Two air-driven gripper heads sit back to back on this part, which joins them to a robot's wrist; 100 a year. Measure from the middle of the heads' common axis, x away from the wrist and z along that axis. Each head is a barrel, 104 outside and 80 bore, held by three M5 screws on a 92 circle, one of them toward the wrist, and two 4 mm dowels 94 apart along y. The part also closes each barrel, and 6 bar pushes it off with 3,000 N. The wrist's adapter face is at x -85, with M8 threads at (10, 12) and (-10, -12) in y and z, 6 mm dowel holes on the other diagonal, and a 14 mm centre hole for four air hoses and two leads. A valve 18 wide sits beside each head at x -72. One head may hold 10 kg, 170 from the middle, and every gram counts at the wrist.

One milled block of 6061 does three jobs: spacer, two cylinder ends and neck. It is a disc 104 across and 50 thick, with a neck 36 wide to the adapter, and is anodised black.

Two M8 screws come in from the far side through the whole disc, in 15 mm counterbores 68 deep. This keeps their heads out of the cylinder faces, and 5.5 of metal remains between counterbore and face. At rest a 10 kg part loads the joint with only about 19 N m.

Each face has three M5 threads 12 deep, which take 3,000/3 = 1,000 N each, and two dowel holes. An M4 thread on either side of the neck holds the valve. Hoses enter a 14 mm bore in the neck's end and leave to both sides by an 11 mm cross hole. A spare M5 thread is tapped in the rim.

CAD program (CadQuery, mm):

```python
"""Gripper block."""

import cadquery as cq

ADAPTER_X, GRIPPER_X, GRIPPER_SCREWS = 124, 209, [(10, 12), (-10, -12)]
GRIPPER_DOWELS, BARREL_DOWELS = [(-10, 12), (10, -12)], [(0, 47), (0, -47)]
HEAD_D = 104
BLOCK_Z = 25
HEAD_SCREW_PCD = 92
CHECK_VALVE_AT = (-72, 0)
PITCH = {3: 0.5, 4: 0.7, 5: 0.8, 6: 1, 8: 1.25, 10: 1.5, 12: 1.75, 16: 2}
CLEARANCE = {3: 3.4, 4: 4.5, 5: 5.5, 6: 6.6, 8: 9, 10: 11, 12: 13.5, 16: 18}
CAP_HEAD = {3: (5.5, 2.5), 4: (7, 3), 5: (8.5, 4), 6: (10, 5), 8: (13, 6), 10: (16, 8), 12: (18, 10), 16: (24, 14)}  # across, key


def tapped(spots, size, depth):
    """A blind thread, with the tap drill's run-out and point under it."""
    core, end = round(size - PITCH[size] + 0.01, 1), depth + 2 * PITCH[size]
    thread = (
        cq.Workplane("XZ")
        .polyline([
            (0, 0), (size / 2, 0), (size / 2, -depth),
            (core / 2, -depth), (core / 2, -end), (0, -end - 0.3 * core),
        ])
        .close()
        .revolve(360, (0, 0, 0), (0, 1, 0))
        .val()
    )
    return spots.eachpoint(lambda place: thread.moved(place), True)


def counterbored(spots, size, sink, depth):
    head, hole = CAP_HEAD[size][0] + 1.5 + 0.5 * (size > 5), CLEARANCE[size]
    head = round(head * 2) / 2 + 0.2 * (head in PITCH)
    return spots.cboreHole(hole, head, sink, depth)


def make_gripper_block():
    """A disc between the two heads, with a neck to the adapter; each face closes one cylinder."""
    neck = ADAPTER_X - GRIPPER_X
    block = (
        cq.Workplane("XY")
        .circle(HEAD_D / 2)
        .extrude(BLOCK_Z, both=True)
        .union(cq.Workplane("XY").box(-neck, 36, 2 * BLOCK_Z).translate((neck / 2, 0, 0)))
        .edges("|Z")
        .edges(cq.selectors.BoxSelector((-60, -20, -1), (-40, 20, 1)))
        .fillet(11)
    )

    head_end = cq.Workplane("YZ", origin=(HEAD_D / 2, 0, 0))
    block = counterbored(block.copyWorkplane(head_end).pushPoints(GRIPPER_SCREWS), 8, 68, HEAD_D / 2 - neck)

    neck_end = cq.Workplane("YZ", origin=(neck, 0, 0))
    block = block.copyWorkplane(neck_end).pushPoints(GRIPPER_DOWELS).circle(6 / 2).cutBlind(8)
    # the hoses leave to both sides
    block = block.copyWorkplane(neck_end).circle(14 / 2).cutBlind(18)
    block = block.copyWorkplane(cq.Workplane("XZ", origin=(neck + 11, 18, 0))).circle(11 / 2).cutBlind(36)

    # a spare thread for a fitting, on a spot face
    block = block.copyWorkplane(cq.Workplane("XZ", origin=(0, HEAD_D / 2, 0))).circle(11 / 2).cutBlind(1)
    block = block.cut(tapped(cq.Workplane("ZX", origin=(0, HEAD_D / 2 - 1, 0)), 5, 9))

    for side in (1, -1):
        face = cq.Workplane(cq.Plane((0, 0, side * BLOCK_Z), (1, 0, 0), (0, 0, side)))
        block = block.cut(tapped(face.polarArray(HEAD_SCREW_PCD / 2, 60, 360, 3), 5, 12))
        block = block.cut(tapped(face.pushPoints([CHECK_VALVE_AT]), 4, 7))
        block = block.copyWorkplane(face).pushPoints(BARREL_DOWELS).hole(4, 5)
    return block


result = make_gripper_block()
```
